Air and dirt pass from a moving brush housing into a removable dust box. Your part joins the two without leaking or holding the housing back.

Datum: the rear end of the housing's throat, z rearward. The throat is 70 × 21.9 mm outside, with a bead 0.5 mm high on its last 1.4 mm. It swings about an axis 100.6 mm ahead, level with its underside, 4° up and 2° down, so its end rises 7 mm and falls 3.5 mm. A fixed wall stands from about z 12.6 to 15.7. Its opening is about 72 × 23.7 mm, with a recess 80 mm wide in the rear face, from about z 14.3.

The box slides in from behind and stops with its front face at about z 16.2; its inlet is 66 × 12 mm. Suction is up to 3 kPa. Grit and hair pass through. Yearly need: 100,000.

Seven millimetres of rise across a short gap calls for something very soft, so the boot is silicone, pressed in a mould and stripped off its core.

The front sleeve is 0.3 mm undersize all round and grips behind the throat's bead. Next comes one fold, 10 mm long and 4.5 mm deep. Its two flanks measure 2 × √(5² + 4.5²) = 13.5 mm, while at full rise the throat's upper edge also draws back 1.8 mm, so there the ends are √(11.8² + 7²) = 13.7 mm apart. The fold opens almost flat and stretches by only 2%. Its wall is about 0.7 mm.

Behind the fold a neck with a 1 mm flange sits in the wall's recess. This holds the rear end still, so the housing's motion never reaches the seal on the box. The last 1.2 mm flares out as a thin lip. The box presses it back by about half a millimetre, and suction then holds it against the face.

The model, in FreeCAD:

```python
"""Throat boot. A sleeve behind the throat's bead, a fold that takes up the housing's swing, a neck that the fixed wall holds still, and a lip
that the box presses 0.5 back and the suction holds on it; z runs rearward from the throat's end."""

import math
import FreeCAD as App
import Part
from FreeCAD import Vector

ROLLER_Z = 20.5
THROAT_W = 70
THROAT_TOP = 42.4
THROAT_END = 55.6
BEAD = (0.5, 1.4)
BOOT_FOLD, BOOT_Y, BOOT_NECK = 4.5, (56.6, 61.6, 66.6, 70, 71, 72.2), 0.8  # the fold's depth; its start, crest and end, both faces of the flange, the lip
BOOT_SLOPE = math.degrees(math.atan2(BOOT_FOLD, BOOT_Y[1] - BOOT_Y[0]))


def patch(w, h, r, z):
    x, y = w / 2, h / 2
    corners = [(x - r, y - r, 0), (r - x, y - r, 90), (r - x, r - y, 180), (x - r, r - y, 270)]
    arcs = []
    for cx, cy, turn in corners:
        points = [Vector(cx + r * math.cos(math.radians(turn + a)), cy + r * math.sin(math.radians(turn + a)), z) for a in (0, 45, 90)]
        arcs.append(Part.Arc(*points).toShape())
    edges = []
    for i, arc in enumerate(arcs):
        following = arcs[(i + 1) % 4]
        edges += [arc, Part.LineSegment(arc.Vertexes[-1].Point, following.Vertexes[0].Point).toShape()]
    return Part.Wire(edges)


def boot_section(out, z, r=None):
    return patch(THROAT_W + 2 * out, THROAT_TOP - ROLLER_Z + 2 * out, r or 2 + out, z)


def prism(out, z0, z1, draft=0, r=None):
    """The section carried from z0 to z1, narrowing by the draft as it goes."""
    if not draft:
        return Part.Face(boot_section(out, z0, r)).extrude(Vector(0, 0, z1 - z0))
    end_out = out - abs(z1 - z0) * math.tan(math.radians(draft))
    return Part.makeLoft([boot_section(out, z0), boot_section(end_out, z1)], True, True)


def boot_bores():
    neck = BOOT_NECK - 1
    return [prism(-0.3, -4.2, 0, r=0.2), prism(BEAD[0] - 0.3, -BEAD[1] - 0.1, 0, r=0.5), prism(neck, 0, face),
            *[prism(neck, z, crest, -BOOT_SLOPE) for z in (start, end)], prism(neck, face, lip, -64)]


start, crest, end, flange, face, lip = [y - THROAT_END for y in BOOT_Y]
pads = [
    prism(1.4, start, -4.2, 1),
    prism(BOOT_NECK, end, flange),
    prism(BOOT_NECK + 3, flange, face),
    prism(BOOT_NECK + 1.2, face, lip, -62),
]
for z in (start, end):
    pads.append(prism(BOOT_NECK, z, crest, -BOOT_SLOPE))
boot = pads[0].multiFuse(pads[1:]).removeSplitter()
boot = boot.cut(boot_bores()).removeSplitter()

result = boot
Part.show(result)
```
